Twelve screws at a robot's elbow sit in a round pocket on the outside of the arm. They need a cover that keeps out dust and welding spatter, and that a dealer can take off with a hand key.

From the pocket's axis: the pocket is 80 mm across, and round it lies a machined seat out to 99 mm diameter, where the casting's wall begins. The seat has four M4 threads, 9 mm deep, evenly spaced on an 88 mm circle. The screw heads below end 1 mm under the seat. Nothing loads the cover except a hand leaning on it, say 100 N. The joint must meet IP54 in air up to 55 °C. We need one per robot, 1,200 a year.

The screw heads stop short of the seat, so a flat disc is enough. It is laser-cut from 5052 aluminium sheet, tumbled and painted. Spatter would mark a plastic cover, and the aluminium doesn't rust where the paint chips.

The disc is 96 mm across, which leaves 1.5 mm to the casting's wall all round and an 8 mm wide bearing on the seat. Four 4.5 mm holes on the 88 mm circle lie in the middle of that width, with 1.75 mm of metal on each side, so the joint closes both inside and outside the screws. Bare metal faces wouldn't keep out splashed water between four screws, so for IP54 the disc is bedded in liquid sealant, in an unbroken bead that runs inside the screw holes. It needs a fresh bead each time it has been off.

The sheet is 3 mm thick. A hand pressing 100 N on its centre bends it by about 0.06 mm, well within the 1 mm over the screw heads.

CAD program (build123d, mm):

```python
"""Elbow lid."""

import math
from build123d import *

class Sizes:
    """The named sizes of one feature."""

    grooves = undercuts = ()  # of a turned piece, outside and inside: diameter, from, to
    nose = funnel = 0  # its lead-in chamfers: outside at its first end, inside at its last
    cone = 0  # the length over which its second step rises from the first

    def __init__(self, **sizes):
        self.__dict__.update(sizes)


X = Vector(1, 0, 0)
Z = Vector(0, 0, 1)
O = Vector(0, 0, 0)
CLEARANCE = {3: 3.4, 4: 4.5, 5: 5.5, 6: 6.6, 8: 9.0, 10: 11.0, 16: 18.0}


def spaced(count, start=0.0):
    return tuple(start + 360 * k / count for k in range(count))


LID = Sizes(d=96, sheet=3, pcd=88, angles=spaced(4, 15))


def seat(at, way, across=None):
    """The plane through a point whose z is the given way."""
    way = Vector(way).normalized()
    return Plane(Vector(at), across or (Z if abs(way.X) > 0.99 else X - way * way.X), way)


def polar(r, angle):
    return r * math.cos(math.radians(angle)), r * math.sin(math.radians(angle))


def ring(at, way, pcd, angles):
    return [seat(at, way).from_local_coords((*polar(pcd / 2, a), 0)) for a in angles]


def rod(d, start, end, at=O, way=Z):
    return Solid.make_cylinder(d / 2, end - start, seat(Vector(at) + way * start, way))


with BuildPart() as lid:
    add(rod(LID.d, 0, LID.sheet))
    with Locations(*ring(O, Z, LID.pcd, LID.angles)):
        Hole(CLEARANCE[4] / 2)

result = lid.part
```
